- The filling of a drone's outer wing panel, which keeps its thin skins in shape.
- Datum: the panel's root at its leading edge; x aft, s outboard, mm.
- Room: between ribs at s 12 and 1,192; chord 328 at the root, 162 at s 1,200; thickness about a tenth of it, flat underneath.
- Skins: 0.75 mm polycarbonate, glued on above and below, with up to 7 MPa in compression at 3 g.
- Carbon tubes: 20 outside at x 121, out to s 703; 12 outside at x 147, from s 557 outward. Aerial and servo leads come from the root, where their slack lies between s 12 and 36.
- Aileron: 680 long, centred at s 620; a 3 mm spar reaches to 12 ahead of its hinge, which is 60 ahead of the trailing edge. An 8 mm hinge block stands beyond each end.
- Servo with a 65 mm square frame, centred at s 494, 73 ahead of the hinge.
- 40 a year.

The skins fail by buckling, so the core's task is to support them often enough at little weight. A 30 mm strip of this skin holds about 9 MPa, above the 7 MPa it sees. I therefore route pockets about 30 mm wide right through a slab of rigid foam, with 5 mm webs between them and 10 mm ribs between the bays. In the last bay, from s 974 outward, they are up to 40 mm wide, and a strip holds only about 5 MPa. The bending moment there is under a tenth of that near the root and the wing about a quarter as stiff, so the skin sees at most 7 x 0.1 x 4 = 3 MPa.

The first 13 mm behind the leading edge stay solid, to back the skins' seam, and so does a strip towards the trailing edge. Pocket corners have a 6.5 mm radius, so a 12 mm cutter clears them.

The flat underside lies on the router's bed while the upper side is cut to the wing's curve; the nose's lower curve and the servo's pocket need a second setting. Grooves for both tubes are open at the top, so the tubes are laid in and glued. The smaller groove runs on to the root as a channel for the leads.

The rear edge steps forward round the aileron and its spar, and one bay has a large pocket for the servo. The upper skin has less support there, which a load test must check. A pocket right through would leave it free over about 90 by 80 mm, to buckle at about 2 MPa, while at 3 g it sees about 3 MPa, since the bending moment there is about 0.4 of that near the root and 7 x 0.4 = 2.8. This pocket is therefore routed from below and stops 6 mm short of the upper side, and the foam left there backs the skin. Even with a soft foam of 15 MPa modulus, skin and foam together are about 16 times as stiff in bending as the skin alone. A flat sheet of this skin, 90 mm wide and merely hinged at its edges, holds 0.6 MPa; backed, it holds 0.6 x 16 = 10 MPa, or about 8 after the foam's shear, against 3. The leads' channel cuts a slot 12 mm wide through this foam, which the skin bridges easily.

Over the servo, which is 10 mm high, the pocket is still 15 mm deep. The foam bars the way from above, so I ask the panel's designer to have the servo's frame glued to the lower skin before that skin goes on.

The part in CadQuery (millimetres):

```python
"""Right core."""

import math
import cadquery as cq

SIDES = (-1, 1)  # left, right
GLUE = 0.18  # bond line
PLY = 3
CHORD = 328
CROWN, BELLY = 0.225, 0.028  # a flat-bottomed section, 10.6 % thick
SKIN, DIHEDRAL, LE_SWEEP, TE_SWEEP = 0.75, 5.3, 4.9, 3
SPAR_X = 121
SPAR_Z = 11.2
OUTER_SPAR = (20, 18.2)
OUTER_SPAR_END = 703
JOINER_BEND = 5
TIP_SPAR_AT, TIP_SPAR, TIP_SPAR_FROM = (147, 5), (12, 10), 557
OUTER_BAYS = (36, 266, 450, 540, 703, 840, 974, 1191)
CORE_END, CORE_SOLID, CORE_NOSE, CORE_CELL, CORE_WEB, CORE_RIB, CORE_R = 0.93, 0.83, 13, 30, 5, 10, 6.5  # the first two are parts of the chord
AILERON_S = 620
AILERON_L = 680
AILERON_C = 60
AILERON_R = 7
AILERON_SERVO_S = 100
SERVO_ROOF = 6  # foam left over the servo's pocket, to back the upper skin
HINGE_GAP = 0.5
HINGE_BLOCK_T = 8
COVE_WALL = 9


def tan(a):
    return math.tan(math.radians(a))


def steps(a, b, count):
    return [a + (b - a) * k / count for k in range(count + 1)]


INCIDENCE = math.degrees(math.atan(BELLY))


def edges_at(s):
    """Leading edge and chord of an outer panel."""
    front = s * tan(LE_SWEEP)
    return front, CHORD - s * tan(TE_SWEEP) - front


def chord_at(s, part):
    front, chord = edges_at(s)
    return front + part * chord


def foil_point(t, up):
    return t * t, (1 - t * t) * (CROWN * t if up > 0 else -BELLY * (1 - (1 - t) ** 7))


def foil(s, up, off, end):
    """Points (x, z) along the inside of the upper or lower skin, or off outside it, from the nose to x = end."""
    front, chord = edges_at(s)
    points = []
    for t in steps(0, math.sqrt((end - front) / chord), 18):
        (x, z), (xa, za), (xb, zb) = (foil_point(v, up) for v in (t, t - 1e-6, t + 1e-6))
        k = up * off / math.hypot(xb - xa, zb - za)
        points.append((front + chord * x - k * (zb - za), chord * z + k * (xb - xa)))
    return points


def foil_wire(s, off, end):
    upper, lower = (foil(s, up, off, end) for up in (1, -1))
    parameters = list(range(len(upper)))
    return (
        cq.Workplane("XZ", origin=(0, s, 0))
        .spline(upper, parameters=parameters)
        .lineTo(*lower[-1])
        .spline(lower[::-1], parameters=parameters)
        .wire()
        .val()
    )


def outer_spar_z(s):
    return SPAR_Z - s * tan(DIHEDRAL - JOINER_BEND)


def hinge_in_panel(x, y=0):
    """The point (x, y) from the middle of the aileron's hinge, square to the wing's flat underside."""
    hinge = (
        cq.Location((sum(edges_at(AILERON_S)), AILERON_S, 0))
        * cq.Location((0, 0, 0), (0, 0, 1), TE_SWEEP)
        * cq.Location((0, 0, 0), (0, 1, 0), -INCIDENCE)
        * cq.Location((-AILERON_C, 0, AILERON_R - SKIN - GLUE / 2))
    )
    return (hinge * cq.Location((x, y, 0))).toTuple()[0]


def cove_x(s, x):
    """Where the line x aft of the aileron's hinge crosses the span s."""
    px, py, _ = hinge_in_panel(x)
    return px - (s - py) * tan(TE_SWEEP)


# The plane of the panel's flat underside, on which its core is drawn
core_bed = cq.Plane(
    origin=(0, 0, GLUE / 2 - BELLY * CHORD),
    xDir=(1, 0, BELLY),
    normal=(-BELLY, -BELLY * tan(TE_SWEEP), 1),
)


def on_bed(x, y, z):
    return core_bed.toLocalCoords(cq.Vector(x, y, z))


core_sections = (OUTER_BAYS[0] - 1, OUTER_BAYS[-1] + 1)  # spans of two sections, a little past the core's ends


def core_plan():
    """The outline, from the front of one end aft and round to the front of the other, as a block."""
    a, root, tip = AILERON_L / 2 + HINGE_GAP + HINGE_BLOCK_T + 1, OUTER_BAYS[0], OUTER_BAYS[-1]
    inner, outer = (on_bed(*hinge_in_panel(-COVE_WALL - PLY - 2 * GLUE, k * (a + CORE_R))) for k in SIDES)
    corners = [
        (-20, root),
        *((chord_at(s, CORE_END) - 1, s) for s in (root, inner.y)),
        (inner.x, inner.y),
        (outer.x, outer.y),
        *((chord_at(s, CORE_END) - 1, s) for s in (outer.y, tip)),
        (-20, tip),
    ]
    near_inner, near_outer = (cq.selectors.NearestToPointSelector((p.x, p.y, 24)) for p in (inner, outer))
    return (
        cq.Workplane("XY", origin=(0, 0, -1))
        .polyline(corners)
        .close()
        .extrude(50)
        .edges(near_inner + near_outer)
        .fillet(CORE_R)
    )


def core_grooves():
    """Ends and radius of each groove for a spar; they are open above."""
    return [
        ([on_bed(SPAR_X, s, outer_spar_z(s)) for s in (OUTER_BAYS[0] - 1, OUTER_SPAR_END + 14)], OUTER_SPAR[0] / 2 + 0.1),
        ([on_bed(TIP_SPAR_AT[0], s, TIP_SPAR_AT[1]) for s in core_sections], TIP_SPAR[0] / 2 + 0.1),
    ]


def groove_wire(p, r):
    return (
        cq.Workplane("XZ", origin=p.toTuple())
        .moveTo(-r, 0)
        .threePointArc((0, -r), (r, 0))
        .lineTo(r, 40)
        .lineTo(-r, 40)
        .close()
        .val()
    )


def cells(ys, fronts, backs, most=CORE_CELL):
    """Corners of pockets side by side between two lines, each given by its x at the two ys."""
    widths = [b - a + CORE_WEB for a, b in zip(fronts, backs)]
    count = min(math.ceil(sum(widths) / 2 / (most + CORE_WEB)), int(min(widths) / (2 * CORE_R + 1 + CORE_WEB)))
    near, far = (steps(a, b + CORE_WEB, count) for a, b in zip(fronts, backs))
    return [[(near[k], ys[0]), (near[k + 1] - CORE_WEB, ys[0]), (far[k + 1] - CORE_WEB, ys[1]), (far[k], ys[1])] for k in range(count)]


def core_cells():
    """Pockets that go right through, and those routed from below that stop short of the upper side."""
    def flanks(x, size):
        return [[x + 0.5 + k * (size[0] / 2 + CORE_WEB)] * 2 for k in SIDES]

    pockets, blind = [], []
    outer, tip = flanks(SPAR_X, OUTER_SPAR), flanks(TIP_SPAR_AT[0], TIP_SPAR)
    for a, b in zip(OUTER_BAYS, OUTER_BAYS[1:]):
        ends = a + CORE_RIB / 2, b - CORE_RIB / 2
        notched = [abs(s - AILERON_S) < AILERON_L / 2 + 30 for s in (a, b)]
        backs = [cove_x(s, -COVE_WALL - PLY - CORE_WEB - 1) if any(notched) else chord_at(s, CORE_SOLID) for s in ends]
        pockets += cells(ends, [edges_at(s)[0] + CORE_NOSE for s in ends], (outer if b <= OUTER_SPAR_END else tip)[0])
        if a < AILERON_S - AILERON_SERVO_S < b:  # the servo's bay
            blind += cells(ends, [x - 2 for x in outer[1]], backs, 99)
        else:
            pockets += cells(ends, (outer if b < TIP_SPAR_FROM else tip)[1], backs)
    return pockets, blind


def pocket(cell):
    return cq.Workplane("XY", origin=(0, 0, -1)).polyline(cell).close().extrude(50).edges("|Z").fillet(CORE_R)


panel = cq.Solid.makeLoft([foil_wire(s, -GLUE / 2, chord_at(s, CORE_END)) for s in core_sections], True)
body = cq.Workplane(obj=panel.moved(cq.Location(core_bed).inverse))
through, blind = core_cells()

core = body.intersect(core_plan())
for cell in through:
    core = core.cut(pocket(cell))
for cell in blind:  # the lowered body gives the pocket a roof of even thickness
    core = core.cut(pocket(cell).intersect(body.translate((0, 0, -SERVO_ROOF))))
for ends, r in core_grooves():
    groove = cq.Solid.makeLoft([groove_wire(p, r) for p in ends], True)
    core = core.cut(cq.Workplane(obj=groove))

result = core
```
